A robot's side brush, which owners pull off by hand to clean, is turned by this gear and its shaft at 190 rpm with 0.03 N m, or 0.12 when hair jams it. On the brush's upright axis, in mm downward from the motor's mounting face, a 14-tooth pinion of module 0.8, shifted +0.25, stands 15.2 away with teeth from 11.4 to 16.2; a Ø3.6 thrust boss, 4.6 off the axis, ends at 11.7, and a plain bearing runs from 16.4 to 27.7, tapering from Ø7.15 to Ø6.9. The brush has a 4.5 mm square socket from 28.1 to 35.6, with two 0.4 mm barbs that catch between 31.1 and 32.7. Dust and damp come from below, and 200,000 are wanted each year.

Gear, shaft and brush seat are one acetal moulding, so no joint has to carry the torque. At 15.2 mm from the pinion, 24 teeth with a shift of −0.25 fit. A jam gives 0.12 N m / 9.6 mm = 12.5 N on teeth 4.4 mm wide, about 12 MPa.

The shaft starts at Ø7 and tapers with the long bearing, which steadies the brush and leaves little room for dust to creep up. The gear has 0.2 mm of room to the thrust boss and 0.1 mm to the bearing's end.

Below the bearing the shaft becomes a 4.5 mm square, 7 mm long. A groove 0.5 mm deep takes the barbs, so the brush snaps on and pulls off. It leaves a 3.5 mm square as the weakest section: 4.81 × 120 / 3.5³ = 13 MPa in a jam.

A Ø3.2 core hole from the top evens out the shaft's wall. Two slides in the mould form the groove.

The part in CadQuery (millimetres):

```python
"""Brush gear. z runs downward from the motor's mounting face, which lies BRUSH_CASE_Z above the ground.
FLOOR_Z, DECK, BRUSH_SOCKET and BRUSH_GROOVE are heights above the ground."""

import math
import cadquery as cq

HEAVY = 3.4  # thickness of the robot's floor, on which the gear case stands
THIN = 1.8  # thickness of the gear case's cover
DRAFT = 1.0
DEEP_DRAFT = 0.6  # of the shaft and its square
FLOOR_Z = 18
DECK = FLOOR_Z + HEAVY
BRUSH_GEAR = (0.8, 24, -0.25)
BACKLASH = 0.12  # of a module, on each gear
HIGH = (7.3, 11.4)
BRUSH_DEPTH = 16.9
BRUSH_SQUARE = 4.5
BRUSH_SOCKET = (5, 12)
BRUSH_SHAFT_D = 7
BRUSH_GROOVE, BRUSH_BARB = (7.4, 9), 0.4


def sin(angle):
    return math.sin(math.radians(angle))


def cos(angle):
    return math.cos(math.radians(angle))


def tan(angle):
    return math.tan(math.radians(angle))


def polar(r, angle):
    return r * cos(angle), r * sin(angle)


def level(z):
    return cq.Workplane("XY", origin=(0, 0, z))


def pitch_r(gear):
    return gear[0] * gear[1] / 2


def tip_r(gear):
    return pitch_r(gear) + gear[0] * (1 + gear[2])


def teeth(gear, z):
    """Outline of a 20 degree involute gear, with a tooth on +x."""
    m, count, shift = gear
    base, root, tip = pitch_r(gear) * cos(20), pitch_r(gear) - m * (1.25 - shift), tip_r(gear)

    def involute(r):
        return math.degrees(math.sqrt(max((r / base) ** 2 - 1, 0)) - math.acos(min(base / r, 1)))

    def half(r):
        return math.degrees((math.pi / 2 + 2 * shift * tan(20) - BACKLASH) / count) + involute(pitch_r(gear)) - involute(r)

    start = max(base, root)
    middle = (start + tip) / 2
    wire = level(z).moveTo(*polar(root, -half(start)))
    for k in range(count):
        a = 360 * k / count
        if k:
            wire = wire.lineTo(*polar(root, a - half(start)))
        if root < start:
            wire = wire.lineTo(*polar(start, a - half(start)))
        wire = (
            wire.threePointArc(polar(middle, a - half(middle)), polar(tip, a - half(tip)))
            .lineTo(*polar(tip, a + half(tip)))
            .threePointArc(polar(middle, a + half(middle)), polar(start, a + half(start)))
        )
        if root < start:
            wire = wire.lineTo(*polar(root, a + half(start)))
    return wire.close()


def web_pocket(gear, hub_r, z, depth):
    """The ring that is cored out between hub and rim, from the face at z."""
    rim = pitch_r(gear) - 2.2 * gear[0] - 1
    return (
        cq.Workplane("XZ")
        .polyline([(hub_r, z), (rim, z), (rim - 0.2, z + depth), (hub_r + 0.2, z + depth)])
        .close()
        .revolve(360, (0, 0, 0), (0, 1, 0))
        .faces("<Z")
        .edges()
        .fillet(0.5)
    )


BRUSH_CASE_Z = DECK + THIN + BRUSH_DEPTH


def brush_square(grow=0.0):
    side = BRUSH_SQUARE + 2 * grow
    return cq.Sketch().rect(side, side).vertices().fillet(0.5)


top, foot = HIGH[1] + 0.5, BRUSH_CASE_Z - BRUSH_SOCKET[1]
gear = teeth(BRUSH_GEAR, top).extrude(BRUSH_DEPTH - 0.6 - top)
shaft = level(top).circle(BRUSH_SHAFT_D / 2).extrude(foot - top, taper=DEEP_DRAFT)
square = level(foot).placeSketch(brush_square()).extrude(BRUSH_SOCKET[1] - BRUSH_SOCKET[0], taper=DEEP_DRAFT)
bore = level(top).circle(3.2 / 2).extrude(foot - 1 - top, taper=DRAFT)

groove_z, groove_width = BRUSH_CASE_Z - BRUSH_GROOVE[1], BRUSH_GROOVE[1] - BRUSH_GROOVE[0]
groove = (
    level(groove_z)
    .placeSketch(brush_square(1))
    .extrude(groove_width)
    .cut(level(groove_z).placeSketch(brush_square(-BRUSH_BARB - 0.1)).extrude(groove_width))
)

result = (
    gear.union(shaft)
    .union(square)
    .cut(bore)
    .cut(web_pocket(BRUSH_GEAR, 4, BRUSH_DEPTH - 0.6, -2))
    .cut(groove)  # the brush snaps in here
)
```
